Each end of a steel tube that carries a robot's touch-screen head must be closed by a piece that takes the mounting screws. The tube is 57 x 23 mm inside with 10.5 mm corners, and the plates it stands against, 3 mm thick at one end and 4 mm at the other, have two 6.6 mm holes 21 mm to each side of the tube's middle and a 28 x 16 mm oval opening between them. A push on the head brings up to 15 N m about the tube's long side, plugs of 22 x 12 mm must pass through the middle, and 4,000 pieces are needed a year.

Both screws stand on the tube's middle line, so the joint resists the push by tipping over the tube's edge, 13 mm away. That puts 15 N m / 0.013 m, or about 1,150 N, on two M6 screws. A thread in the tube's 1.5 mm wall isn't possible there, so the plug carries it: 6 mm of S235, which gives the M6 thread a length equal to its diameter.

The outline is 56.8 x 22.8 mm, 0.1 mm clear of the tube on every side, so it slips in and can be welded round its edge and dressed flush. The 28 x 16 mm oval matches the plates' opening and lets the 22 x 12 mm plug by. It leaves 4 mm of steel beside each thread.

The whole piece is flat, so it is cut by laser, then drilled and tapped. It gets its powder coat together with the tube.

CAD program (FreeCAD, mm):

```python
"""Neck plug."""

import FreeCAD as App
import Part
from FreeCAD import Vector

neck = (60, 26)
neck_wall = 1.5
neck_r = 12
plug_t = 6
neck_screw_x = 21
neck_way = (28, 16)
SIDES = (-1, 1)


def both(points):
    """Each point on the left and on the right."""
    return [(side * x, *rest) for x, *rest in points for side in SIDES]


def holes(piece, d, points, depth=2000):
    """Holes along z in the piece, centred on the points."""
    for x, y in points:
        piece = piece.cut(Part.makeCylinder(d / 2, depth, Vector(x, y, -depth / 2)))
    return piece


neck_screws = both([(neck_screw_x, 0)])

inset = neck_wall + 0.1
length = neck[0] - 2 * inset
width = neck[1] - 2 * inset
part = Part.makeBox(length, width, plug_t, Vector(-length / 2, -width / 2, 0))
upright = [e for e in part.Edges if e.BoundBox.ZLength > plug_t / 2]
part = part.makeFillet(neck_r - inset, upright)

r = neck_way[1] / 2
x = neck_way[0] / 2 - r
slot = Part.Wire([
    Part.LineSegment(Vector(-x, -r, 0), Vector(x, -r, 0)).toShape(),
    Part.Arc(Vector(x, -r, 0), Vector(x + r, 0, 0), Vector(x, r, 0)).toShape(),
    Part.LineSegment(Vector(x, r, 0), Vector(-x, r, 0)).toShape(),
    Part.Arc(Vector(-x, r, 0), Vector(-x - r, 0, 0), Vector(-x, -r, 0)).toShape(),
])
part = part.cut(Part.Face(slot).extrude(Vector(0, 0, plug_t)))
part = holes(part, 6, neck_screws)

result = part
Part.show(result)
```
